Needed: the core of a drive wheel for a 250 g robot, 300 a year. A silicone tread of 26 mm outside diameter is cast onto it.

Sizes in mm from the gearbox's output face, outward positive:
- Shaft 2.97 diameter, 10 long, with a flat that leaves 2.5.
- Gearbox 12 x 10 in section, reaching back to -9. The middle of the tread must lie within 1 of the output face, to spare the bush.
- A fixed tongue under the gearbox reaches out to +1.7; its lower corners are 8.2 from the axis.
- The motor's saddle begins at -13. The wheel may reach out to +16.
- Torque 35 mN m at stall; 7 N from the floor.
- The wheel must come off with a hand key, and the tread must not creep round or sideways.

To put the tread over the output face, the hub has to surround the gearbox. It is a cup, 18 across and 13.5 deep, in a body 21 long. That clears the gearbox's corners by 1.2 and the tongue's by 0.8, and the tread's middle falls 0.5 behind the face.

I turn it from 6061-T6 bar, which takes a small thread directly. The web is 7.5 thick and has a 3.0 bore. An M2 set screw runs through it radially onto the shaft's flat, with room for an 8 long screw below the surface.

The tread lies in a waist of 20.5 between two rims, 23 across and 0.8 wide, which stop it sideways. Five drilled pockets key it against turning. They are level with the web, because the cup's wall is only 1.25 thick.

Six 2.8 holes pass through the web. Two of them clock the hub in the drilling jig and in the tread's mould, so the set screw passes midway between two holes.

CAD program (FreeCAD, mm):

```python
"""Hub. z = 0 is the cup's mouth, 11 behind the gearbox's output face; z points outward."""

import math
import FreeCAD as App
import Part
from FreeCAD import Vector

HUB_D = 23
HUB_L = 21
HUB_RIM, HUB_WAIST_D = 0.8, 20.5  # the tyre lies in the waist between two rims
HUB_CUP_D, HUB_CUP_DEPTH = 18, 13.5  # room for the gearbox and the deck's tongue
HUB_BORE, HUB_CHAMFER, HUB_EDGE = 3, 0.3, 0.2
HUB_HOLES, HUB_HOLE_D, HUB_PCD = 6, 2.8, 12
SET_M = 2
SET_Z = (HUB_CUP_DEPTH + HUB_L) / 2
ANCHOR_D, ANCHOR_DEPTH, DRILL_POINT = 2.5, 1.2, 118  # pockets that key the silicone


def radial(angle):
    """Placement on the hub's waist at the set screw's height, its z axis pointing outward."""
    way = Vector(math.cos(math.radians(angle)), math.sin(math.radians(angle)), 0)
    return App.Placement(way * (HUB_WAIST_D / 2) + Vector(0, 0, SET_Z), App.Rotation(Vector(0, 0, 1), way))


SET_PLANE = radial(90)
ANCHOR_PLANES = [radial(90 + 360 / HUB_HOLES * k) for k in range(1, HUB_HOLES)]
ANCHOR_TIP = ANCHOR_D / 2 / math.tan(math.radians(DRILL_POINT / 2))


def turned(points):
    """Solid of revolution about z from (radius, z) points."""
    outline = [Vector(r, 0, z) for r, z in points]
    face = Part.Face(Part.makePolygon(outline + outline[:1]))
    return face.revolve(Vector(0, 0, 0), Vector(0, 0, 1), 360)


def anchor():
    return turned([(0, 0.5), (0, -ANCHOR_DEPTH - ANCHOR_TIP), (ANCHOR_D / 2, -ANCHOR_DEPTH), (ANCHOR_D / 2, 0.5)])


peg, rim, waist, cup, bore = anchor(), HUB_D / 2, HUB_WAIST_D / 2, HUB_CUP_D / 2, HUB_BORE / 2
hub = turned([
    (cup + HUB_CHAMFER, 0),
    (rim - HUB_EDGE, 0),
    (rim, HUB_EDGE),
    (rim, HUB_RIM),
    (waist, HUB_RIM),
    (waist, HUB_L - HUB_RIM),
    (rim, HUB_L - HUB_RIM),
    (rim, HUB_L - HUB_EDGE),
    (rim - HUB_EDGE, HUB_L),
    (bore + HUB_CHAMFER, HUB_L),
    (bore, HUB_L - HUB_CHAMFER),
    (bore, HUB_CUP_DEPTH + HUB_CHAMFER),
    (bore + HUB_CHAMFER, HUB_CUP_DEPTH),
    (cup, HUB_CUP_DEPTH),
    (cup, HUB_CHAMFER),
])

for k in range(HUB_HOLES):
    angle = math.radians(360 / HUB_HOLES * k)
    centre = Vector(HUB_PCD / 2 * math.cos(angle), HUB_PCD / 2 * math.sin(angle), 0)
    hub = hub.cut(Part.makeCylinder(HUB_HOLE_D / 2, HUB_L, centre))
    hub = hub.cut(Part.makeCone(HUB_HOLE_D / 2, HUB_HOLE_D / 2 + HUB_CHAMFER, HUB_CHAMFER, centre + Vector(0, 0, HUB_L - HUB_CHAMFER)))

# M2 for the set screw
screw = Part.makeCylinder(SET_M / 2, waist, Vector(0, 0, -waist))
hub = hub.cut(screw.transformed(SET_PLANE.toMatrix()))

for plane in ANCHOR_PLANES:
    hub = hub.cut(peg.transformed(plane.toMatrix()))

result = hub
Part.show(result)
```
